The hinge of a glass loader's tilting frame turns in a split spherical bearing, with an outer ring of 130 mm diameter and 50 mm width. A saddle, 220 mm long across the axis, holds the lower half; design the upper half of the housing. This bearing also fixes the frame sideways, against up to 12.5 kN along its axis. With the frame flat, 43 kN push along the split face, shared with the saddle. Clear holes for M16 screws pass down through the saddle 88 mm either side of the axis. Levers turn beside the housing, 60 mm apart between their faces, and parts of the frame sweep over it 140 mm from the axis. The bearing needs grease in service, through a 6 mm hole at the top of its ring, midway along its width. 50 a year.

Two loads shape this cap: one along the axis and one along the split. It is milled from sawn S355 flat bar, with ears, split face and seat made in one set-up so that they stay true to each other.

The seat is 50.3 mm wide between two shoulders bored to 122 mm, which hold the 130 mm ring with 0.3 mm of play. Each shoulder is 2.35 mm thick. Over the half circle, 12.5 kN shears it at about 26 MPa. The cap is then 55 mm wide and clears each lever by 2.5 mm.

Ears 52 mm high take the screws in 17.5 mm holes. Those have play, so two 10 mm dowels carry the push along the split. Their holes are reamed through cap and saddle together, and the two stay a pair.

The hump leaves 35 mm of steel over the bearing. Its corners are 119 mm from the axis, inside the 140 mm sweep. An M6 thread on top takes a grease nipple.

The model, in CadQuery:

```python
"""Locating cap. The bearing's axis is z, the split face lies on y = 0, and y points up."""

import cadquery as cq

HOUSING_BORE = 130
HOUSING_W = 50
HOUSING_HALF, HOUSING_BOLT, HOUSING_HOLE, CAP_EAR, CAP_HUMP, CAP_TOP, CAP_FILLET = 110, 88, 17.5, 52, 64, 100, 11  # no weld comes near the seat: two screws hold cap and saddle on the beam
SHOULDER, SHOULDER_BORE = 2.5, 122  # this housing holds its bearing between two shoulders; the frame's other bearing finds its place in a plain seat
DOWEL_X = 100
DOWEL_Y = 15
RING_PLAY = 0.3  # end room of a hinge bearing's ring between its shoulders
SEAT_W = HOUSING_W + RING_PLAY


def housing_holes(body, shoulder):
    """The bearing's seat about z, between shoulders if it has any, and the two screws' holes."""
    body = body.cut(cq.Workplane("XY").circle(HOUSING_BORE / 2).extrude(SEAT_W / 2, both=True))
    if shoulder:
        body = body.cut(cq.Workplane("XY").circle(SHOULDER_BORE / 2).extrude(HOUSING_W, both=True))
    return (
        body.copyWorkplane(cq.Workplane("XZ"))
        .pushPoints([(-HOUSING_BOLT, 0), (HOUSING_BOLT, 0)])
        .hole(HOUSING_HOLE)
    )


shoulder = SHOULDER

half = HOUSING_W / 2 + shoulder
cap = (
    cq.Workplane("XY")
    .box(2 * HOUSING_HALF, CAP_EAR, 2 * half, centered=(True, False, True))
    .union(cq.Workplane("XY").box(2 * CAP_HUMP, CAP_TOP, 2 * half, centered=(True, False, True)))
)
cap = (
    cap.edges("|Z")
    .edges(cq.selectors.BoxSelector((-HOUSING_BOLT, CAP_EAR - 1, -1), (HOUSING_BOLT, CAP_EAR + 1, 1)))
    .fillet(CAP_FILLET)
)
cap = housing_holes(cap, shoulder)
cap = (
    cap.copyWorkplane(cq.Workplane("XZ"))
    .pushPoints([(-DOWEL_X, -DOWEL_Y), (DOWEL_X, -DOWEL_Y)])
    .hole(10, CAP_EAR)
)
cap = (
    cap.copyWorkplane(cq.Workplane("ZX", origin=(0, CAP_TOP, 0)))
    .pushPoints([(0, 0)])
    .cboreHole(5, 6, 9, CAP_TOP)  # grease way
)

result = cap
```
